Front panel of a robot's turning head. It holds an ultrasonic sensor, which schools must be able to pull out and replace. Heights are from the panel's lower edge, x from its middle, mm.

- The sensor has two round cans of 16 diameter and 12 long, at x = ±13 and height 20.2, on a board 45 x 20. A crystal between them stands 1.5 out from the board and may touch the panel's back.
- The cans must look out freely at the front.
- Floor: 3 thick, flush with the lower edge, with five tabs 4.73 wide at 9.45 pitch about the middle.
- Side panels: 3 thick, outer faces at x = ±26, with fingers at heights 7.4 to 12, 16.6 to 21.2 and 24.6 to 31.
- Floor and sides need not come off again; the sensor weighs under 10 g.
- Needed: 1,000 a year, for indoor use.

The sensor must come out again, so its own cans hold it, without screws or glue. Each opening is 16.3 mm wide, an easy fit, with three small nibs that reach 0.1 mm into the can's diameter on their side. The can presses their tips flat and stays put, yet a steady pull frees it.

The panel is laser-cut from 3 mm plywood. The laser cuts nibs this fine at no extra cost, and the wood takes glue at the joints. With the crystal against the back, the cans stand 12 - 1.5 - 3 = 7.5 mm out at the front.

Notches along the lower edge and both sides take the neighbours' tabs with 0.3 mm of play. The thinnest place is between an opening and a side notch, at 1.85 mm. The glued finger of the side panel fills that notch and backs it. The panel is 35 mm high, which leaves 6.6 mm of wood above the openings, and its top corners are rounded to 3 mm.

The model, in CadQuery:

```python
"""Head face."""

import cadquery as cq

ply = 3
head_width = 52
head_height = 35
head_corner_r = 3
base_fingers = 5
cheek_fingers = [(7.4, 12), (16.6, 21.2)]
cheek_ear = (24.6, 31)
finger_play = 0.3
eye_pitch = 26
eye_height = 20.2
eye_nibs = 3  # in each opening; they grip the sonar's can, so that it can be pulled out again
eye_nib = (0.8, 0.1)  # width of the tip, and what the can presses flat
sonar_can_d = 16
sides = (-1, 1)


def fingers(width, count):
    """From and to of the fingers of a box joint that begins and ends with a gap."""
    step = width / (2 * count + 1)
    return [(-width / 2 + (2 * k + 1) * step, -width / 2 + (2 * k + 2) * step) for k in range(count)]


face = (
    cq.Workplane("XY")
    .box(head_width, head_height, ply, centered=(True, False, False))
    .edges("|Z and >Y")
    .fillet(head_corner_r)
)

for start, end in fingers(head_width, base_fingers):
    face = face.cut(
        cq.Workplane("XY")
        .center((start + end) / 2, ply / 2)
        .rect(end - start + finger_play, ply)
        .extrude(ply)
    )

for start, end in (*cheek_fingers, cheek_ear):
    face = face.cut(
        cq.Workplane("XY")
        .pushPoints([(s * (head_width - ply) / 2, (start + end) / 2) for s in sides])
        .rect(ply, end - start + finger_play)
        .extrude(ply)
    )

eye = cq.Workplane("XY").circle((sonar_can_d + finger_play) / 2).extrude(ply)
nib = (
    cq.Workplane("XY")
    .polyline([(0, -eye_nib[0] / 2), (0.5, -eye_nib[0]), (0.5, eye_nib[0]), (0, eye_nib[0] / 2)])
    .close()
    .extrude(ply)
    .translate((sonar_can_d / 2 - eye_nib[1], 0, 0))
)
for k in range(eye_nibs):
    eye = eye.cut(nib.rotate((0, 0, 0), (0, 0, 1), 90 + k * 360 / eye_nibs))

for s in sides:
    face = face.cut(eye.translate((s * eye_pitch / 2, eye_height, 0)))

result = face
```
